- A bearing housing for the pivots of an excavator's support legs and of its grab's hanger. One design serves both.
- It is fixed across a square or rectangular steel tube, either 63.5 mm wide and 76.2 mm high, or 76.2 mm square.
- It turns between two cheeks 88.9 mm apart, on a 25 mm pin that is greased through a hole near mid-length.
- Bearings: two flanged composite bushes, 25 mm bore, for a 28 mm H7 seat. Each is 21.5 mm long, including a 1.5 mm flange that runs against the cheek.
- Total side play: about 1 mm.
- Load: up to 66 kN across the pin at a leg, swinging slowly.
- Mud outside.
- 120 a year.

Length comes first. The cheeks are 88.9 mm apart, the two flanges take 3 mm, and 1.3 mm is left as play, so the boss is 84.6 mm long.

It is turned from S355 tube, which welds well to the leg. The outside is 44.7 mm. With the 28 mm bore that leaves a wall of 8.35 mm, to keep the seats round under load and to carry the weld. Welding still pulls the bore, so it is honed to H7 afterwards.

The bushes go in 20 mm from each end, which leaves a 44.6 mm chamber between them for grease. They also lie close to the tube's walls, so the load passes into the walls with little bending. Only these 20 mm carry the pin, as the flanges stand outside the seats: at 66 kN the bushes see 66,000 / (2 × 25 × 20) = 66 MPa. All edges have 1 mm chamfers, which lead the bushes in.

The part in build123d (millimetres):

```python
"""Joint boss."""

from collections import namedtuple
from build123d import *

Bush = namedtuple("Bush", "seat length flange wall")
BUSH = {25: Bush(28, 21.5, 35, 1.5), 35: Bush(39, 26, 47, 2)}
BOSS_D = {25: 44.7, 35: 56.7}
NARROW, WIDE = 88.9, 114.3  # the two gaps between cheeks
SIDE_PLAY = 1.3
EAR_LOW = 410
EAR_HIGH = 603
SLEEVE_L = EAR_HIGH - EAR_LOW - 2 * BUSH[35].wall - 1
SHELL_BOSS_L = 21.5


def pivot_boss(d, length):
    """A sleeve about z, bored H7 for the bushes of a pin of diameter d."""
    with BuildPart() as boss:
        Cylinder(BOSS_D[d] / 2, length)
        Hole(BUSH[d].seat / 2)
        chamfer(boss.edges().filter_by(GeomType.CIRCLE), 1)
    return boss.part


BOSSES = {"Knuckle sleeve": (35, SLEEVE_L), "Boom boss": (35, WIDE - 2 * BUSH[35].wall - SIDE_PLAY), "Joint boss": (25, NARROW - 2 * BUSH[25].wall - SIDE_PLAY),
          "Crosshead boss": (25, WIDE - 2 * BUSH[25].wall - SIDE_PLAY), "Shell boss": (25, SHELL_BOSS_L)}

result = pivot_boss(*BOSSES['Joint boss'])
```
